Base of a window cleaning robot; everything is built on it. Datum: glass z=0, midway between two discs at x=±74, y=0 (mm).

- Felt rings Ø44/54, 4 thick, seal the underside to disc lands at z=13.4, squeezed 0.4. Pads reach z=15.
- Air from both disc centres, round Ø17 hubs up to z=18.8, joins under a flat cover at z=27, gasket 1 thick. Cover screws: (81,20.6), (80,-32), (40,-32), (28,43), and these turned half round. Its bosses hang to z=19.6.
- Shell: 2 mm wall, foot 266x134.6 at z=19. Its screw seats, z=55: (119,25), (86,-46), (46,-43), (-119,-25), (-97,46), (-46,43).
- Tank base z=19, screwed from below at (88.5,-34), (104,21.5).
- Battery 23x54 at (-106.1,10.5), padded underside z=23.
- Lamp Ø5 at (-7,53) and receiver Ø8 at (7,53) face the glass.
- Safety rope, up to 5 mm, on a Ø3x20 pin along y at x=-126.8, z=22.5: 400 N toward -x.
- Dirty water below. 60,000 yearly.

The rope sets the material. Half of 400 N on each 5 mm lug is 200 / (3 x 5) = 13 MPa under the pin, and less than 2 mm of lug stands ahead of it, so I want a tough plastic: PC-ABS, injection moulded, which also forms all the mounts in one shot. The lugs stand 10 mm apart with 6 mm behind the pin for the rope. Two ribs, 4 mm high, tie them to the air channel's wall and help carry the battery.

The floor is 2 mm thick, from z = 17 to 19, which gives the felt its 0.4 mm squeeze. Two low ridges round each disc hold the felt in place. The air channel is a walled tray, 176 x 50 mm inside, ending at z = 26 to leave 1 mm for the gasket.

The shell's seats are 36 mm above the floor. Hollow pillars with walls of about 1.6 mm let short screws go up inside to a 1.5 mm cap, and avoid thick plastic that would sink.

CAD program (build123d, mm):

```python
"""Chassis."""

import math
from build123d import *

WALL = 2.0
DRAFT = 1.0
BORE_DRAFT = 0.6
RIB = 1.2
LEAD_IN = 0.4
PRESS = 0.025  # interference of a trapped pin in a moulding
BOSS_D, PILOT_D, CLEAR_D = 6.2, 2.3, 3.3  # for ST2.9 tapping screws
FLOOR_Z = 17.0  # underside of the chassis
FLOOR_TOP = FLOOR_Z + WALL
PLENUM_TOP = 26.0
DECK_Z = 27.0  # underside of the plenum cover
FOOT = [(133, 0), (132.6, 15), (131, 29), (126, 42.5), (117.5, 52.6), (107, 60.2), (95, 64.5), (80, 66.1),
        (66, 66.7), (54, 67.1), (42, 67.2), (28, 67.3), (14, 67.3), (0, 67.3)]
LIP_H = 2.8
ROPE_PIN_X, ROPE_PIN_Z, ROPE_GAP, ROPE_ROOM = -126.8, 22.5, 10.0, 6.0  # for a rope of 4 or 5 mm
ROPE_LUG_END, ROPE_LUG_TOP, ROPE_TIE = -130.1, 26.5, 4.0  # two ribs tie the lugs to the plenum
PILLARS = [(119, 25), (86, -46), (46, -43), (-119, -25), (-97, 46), (-46, 43)]
PILLAR_TOP = 55.0
PILLAR_CAP = 1.5
PILLAR_D = 10.6
DISC_X = 74.0
SEAL_R = (22.0, 27.0)
PIN_D = 3.0
PIN_L = 20.0
PLENUM_L, PLENUM_W, PLENUM_R, AIR_HOLE_R = 176.0, 50.0, 6.0, 18.0
DECK_SCREWS = [(81, 20.6), (80, -32), (40, -32), (28, 43)]  # and the same turned half round
TANK = [(93.5, 16.5), (93.5, -48.5), (108, -48.5), (121, -34), (121, 16.5)]
TANK_LUGS = [(88.5, -34), (104, 21.5)]
BATTERY_AT = (-106.1, 10.5)
BATTERY = (23.0, 54.0, 26.0)
BATTERY_SEAT = FLOOR_TOP + ROPE_TIE
POCKET_TOP = 33.0
LEAD_FORK_AT, LEAD_FORK_W = (-33.0, 55.0), 7.4
LAMP_AT, RECEIVER_AT = (-7.0, 53.0), (7.0, 53.0)


def slope(angle):
    return math.tan(math.radians(angle))


def both_ends(points):
    """The points, and the same turned half round the robot's middle."""
    return [*points, *[(-x, -y) for x, y in points]]


def turned(profile, at=(0, 0)):
    """A solid of revolution about an upright axis, from (radius, z) points."""
    section = Face(Wire.make_polygon([(r, 0, z) for r, z in profile]))
    return Solid.revolve(section, 360, Axis.Z).translate((*at, 0))


def post(at, d, root, tip, draft=BORE_DRAFT):
    """A boss or core pin of diameter d at its root, narrowing to its tip."""
    return turned([(0, root), (d / 2, root), (d / 2 - abs(tip - root) * slope(draft), tip), (0, tip)], at)


def bore(at, d, mouth, end, draft=BORE_DRAFT):
    """A hole with a lead-in at its mouth."""
    step = math.copysign(LEAD_IN, end - mouth)
    return turned([(0, mouth), (d / 2 + LEAD_IN, mouth), (d / 2, mouth + step), (d / 2 - abs(end - mouth) * slope(draft), end), (0, end)], at)


def drafted(sketch, root, tip, draft=DRAFT):
    """The sketch raised or sunk from root to tip, narrowing as it goes."""
    face = sketch.face().translate((0, 0, root))
    if face.normal_at().Z * (tip - root) < 0:
        face = -face
    if not draft:
        return Solid.extrude(face, (0, 0, tip - root))
    return Solid.extrude_taper(face, (0, 0, tip - root), draft)


def oblong(length, width, radius=0.0, at=(0, 0)):
    with BuildSketch() as sketch:
        with Locations(at):
            RectangleRounded(length, width, radius) if radius else Rectangle(length, width)
    return sketch.sketch


def strip(a, b, width):
    """A bar with round ends from a to b."""
    with BuildSketch() as sketch:
        SlotCenterPoint(((a[0] + b[0]) / 2, (a[1] + b[1]) / 2), b, width)
    return sketch.sketch


def rib(a, b, root, tip, width=RIB):
    return drafted(strip(a, b, width + abs(tip - root) * slope(BORE_DRAFT)), root, tip, BORE_DRAFT)


def across(origin, way):
    """The plane at origin that looks along way, with its x level."""
    return Plane(origin, x_dir=Vector(0, 0, 1).cross(Vector(way)), z_dir=way)


def all_round(quarter):
    """The stations of a whole outline from those of a quarter."""
    half = [Vector(p) for p in quarter]
    half += [Vector(-p.X, p.Y, p.Z) for p in half[-2::-1]]
    return half + [Vector(p.X, -p.Y, p.Z) for p in half[-2:0:-1]]


def loop(points):
    return Wire([Edge.make_spline(points, periodic=True, parameters=list(range(len(points) + 1)))])


def outline(quarter, inset=0.0, z=lambda x: 0.0):
    """A closed curve, drawn in by inset (one size, or one for the ends and one for the sides), at height z(x)."""
    points = all_round(quarter)
    ends, sides = inset if isinstance(inset, tuple) else (inset, inset)
    drawn = []
    for before, p, after in zip(points[-1:] + points, points, points[1:] + points[:1]):
        way = (after - before).normalized()
        x = p.X - way.Y * ends
        drawn.append(Vector(x, p.Y + way.X * sides, z(x)))
    return loop(drawn)


def slab(quarter, inset, low, high):
    return Solid.extrude(Face(outline(quarter, inset, lambda x: low)), (0, 0, high - low))


DISCS = both_ends([(DISC_X, 0)])
LAMP_Z, LAMP_D, RECEIVER_D = FLOOR_Z + 7, 5.0, 8.0
ROPE_LUG_Y = (ROPE_GAP / 2, PIN_L / 2)


def rope_pin_way(length):
    return Solid.make_cylinder((PIN_D - PRESS) / 2, length, across((ROPE_PIN_X, -length / 2, ROPE_PIN_Z), (0, 1, 0)))


(x, y), (long, wide, _) = BATTERY_AT, BATTERY
lug_y, lug_w = sum(ROPE_LUG_Y) / 2, ROPE_LUG_Y[1] - ROPE_LUG_Y[0]
rope_back = ROPE_PIN_X + PIN_D / 2 + ROPE_ROOM
with BuildPart() as lip:
    add(slab(FOOT, WALL + 0.7, FLOOR_TOP, FLOOR_TOP + LIP_H))
    add(slab(FOOT, WALL + 0.7 + RIB, FLOOR_TOP, FLOOR_TOP + LIP_H), mode=Mode.SUBTRACT)
    add(drafted(oblong(20, 76, at=(ROPE_PIN_X, 0)), FLOOR_TOP, PLENUM_TOP, 0), mode=Mode.SUBTRACT)
with BuildPart() as plenum:
    add(drafted(oblong(PLENUM_L + 2 * WALL, PLENUM_W + 2 * WALL, PLENUM_R + WALL), FLOOR_TOP, PLENUM_TOP))
    add(drafted(oblong(PLENUM_L, PLENUM_W, PLENUM_R), PLENUM_TOP, FLOOR_TOP), mode=Mode.SUBTRACT)
with BuildPart() as pocket:
    add(drafted(oblong(long + 3.4, wide + 3.4, 2.5, BATTERY_AT), FLOOR_TOP, POCKET_TOP, BORE_DRAFT))
    add(drafted(oblong(long + 0.8, wide + 0.8, 1.2, BATTERY_AT), POCKET_TOP, FLOOR_TOP, BORE_DRAFT), mode=Mode.SUBTRACT)
with BuildPart() as chassis:
    add(slab(FOOT, 0.3, FLOOR_Z, FLOOR_TOP))
    add(drafted(oblong(20, ROPE_GAP - 0.2, at=(rope_back - 10.1, 0)), FLOOR_Z, FLOOR_TOP, 0), mode=Mode.SUBTRACT)
    add([lip.part, plenum.part, pocket.part])
    for low, high in ((SEAL_R[0] - RIB - 0.1, SEAL_R[0] - 0.1), (SEAL_R[1] + 0.1, SEAL_R[1] + RIB + 0.1)):
        add([turned([(low, FLOOR_Z), (high, FLOOR_Z), (high, FLOOR_Z - 2.5), (low, FLOOR_Z - 2.5)], at) for at in DISCS])
    for side in (1, -1):
        add([rib((x0, side * (PLENUM_W / 2 + 1.2)), (x0, side * 59), FLOOR_TOP, FLOOR_TOP + 3.5) for x0 in (-66, -side * 30, side * 13, 66)])
        add(drafted(oblong(rope_back + 0.8 - ROPE_LUG_END, lug_w, at=((rope_back + 0.8 + ROPE_LUG_END) / 2, side * lug_y)), FLOOR_TOP, ROPE_LUG_TOP))
        add(drafted(oblong(-PLENUM_L / 2 - 1 - rope_back, ROPE_TIE, at=((rope_back - PLENUM_L / 2 - 1) / 2, side * lug_y)), FLOOR_TOP, BATTERY_SEAT))
        add(post((LEAD_FORK_AT[0], LEAD_FORK_AT[1] + side * LEAD_FORK_W / 2), 2.8, FLOOR_TOP, POCKET_TOP))
    add(rib((x - long / 2 - 0.3, y + 18), (x + long / 2 + 0.3, y + 18), FLOOR_TOP, BATTERY_SEAT))
    add(rib((TANK[1][0] + 6, TANK[1][1] - 2.4), (TANK[1][0] + 12, TANK[1][1] - 2.4), FLOOR_TOP, FLOOR_TOP + 2.5))  # the tank's guide
    add([post(at, PILLAR_D, FLOOR_TOP, PILLAR_TOP, 0.8) for at in PILLARS])
    add([post(at, BOSS_D, FLOOR_TOP, DECK_Z) for at in both_ends(DECK_SCREWS)])
    add([post(LAMP_AT, LAMP_D + 3.4, FLOOR_TOP, LAMP_Z + 1), post(RECEIVER_AT, RECEIVER_D + 3.4, FLOOR_TOP, LAMP_Z + 1)])
    add([post(at, PILLAR_D - 3.2, FLOOR_Z, PILLAR_TOP - PILLAR_CAP, 0.7) for at in PILLARS], mode=Mode.SUBTRACT)
    add([post(at, CLEAR_D, PILLAR_TOP - PILLAR_CAP, PILLAR_TOP, 0) for at in PILLARS], mode=Mode.SUBTRACT)
    add([bore(at, PILOT_D + 0.05, DECK_Z, FLOOR_TOP - 0.4) for at in both_ends(DECK_SCREWS)], mode=Mode.SUBTRACT)
    add([post(at, CLEAR_D, FLOOR_Z, FLOOR_TOP, 0) for at in TANK_LUGS], mode=Mode.SUBTRACT)
    add([post(LAMP_AT, LAMP_D + 0.25, LAMP_Z + 1, FLOOR_Z), post(RECEIVER_AT, RECEIVER_D + 0.25, LAMP_Z + 1, FLOOR_Z)], mode=Mode.SUBTRACT)
    with BuildSketch(Plane.XY.offset(FLOOR_Z)):
        with Locations(*DISCS):
            Circle(AIR_HOLE_R)
        Rectangle(PLENUM_L - 2, PLENUM_W, mode=Mode.INTERSECT)
    extrude(amount=WALL, mode=Mode.SUBTRACT)
    add(rope_pin_way(2 * ROPE_LUG_Y[1] + 2), mode=Mode.SUBTRACT)

result = chassis.part
```
